Through this part the operator reads the oil level in a tank. It is clamped between a gasket and a frame. Heights are measured outward from the tank's front face; all outlines are ovals with ends 33 mm apart between centres.
- Opening in the tank wall: 10 mm wide.
- Gasket: 18.6 mm wide outside, 12 mm inside; squeezed, its top is 1.1 mm high.
- Frame: a pocket 19.6 mm wide with its clamping face 2.6 mm high, then an opening at least 15.7 mm wide. The frame's front is 5.5 mm high.
- The front should be easy to wipe.
- Load: gasket pressure and less than 100 mm of oil.
- Mineral oil inside, coolant outside, 5 to 40 °C.
- 10,000 are needed each year.

It must be clear, withstand oil and be clamped without cracking. Copolyester does this and is injection moulded in a polished tool, gated at the end of the flange, away from the view.

The flange is 18.6 mm wide, like the gasket, and 1.5 mm thick, which fills the height from 1.1 to 2.6 mm between gasket and frame. The raised part is 15 mm wide and passes the frame's opening with at least 0.35 mm to spare on each side. At 4.5 mm total height its face ends 5.6 mm out, 0.1 mm proud of the frame, so a cloth reaches it, though dirt can collect round its rounded edge.

A solid block of that height would sink as it cooled and distort the view. The back is therefore hollowed 3 mm deep, leaving a wall of 1.5 mm. The outer edge radius of 2.5 mm and the inner one of 1 mm keep that wall even round the corner.

CAD program (CadQuery, mm):

```python
"""Window lens. Z points outward from the flange's back, which sits 1.1 mm out from the tank's front face."""

import cadquery as cq

DRAFT = 2
WINDOW_RUN = 33
LENS_W = 15
LENS_H = 4.5
LENS_FLANGE_W = 18.6
LENS_T = 1.5


def oval(width):
    return cq.Workplane("XY").slot2D(WINDOW_RUN + width, width)


flange = oval(LENS_FLANGE_W).extrude(LENS_T, taper=DRAFT)
cavity = (
    oval(LENS_W - 2 * LENS_T)
    .extrude(LENS_H - LENS_T, taper=DRAFT)
    .faces(">Z")
    .edges()
    .fillet(1)
)

lens = (
    oval(LENS_W)
    .extrude(LENS_H, taper=DRAFT)
    .faces(">Z")
    .edges()
    .fillet(2.5)
    .union(flange)
    .cut(cavity)
)

result = lens
```
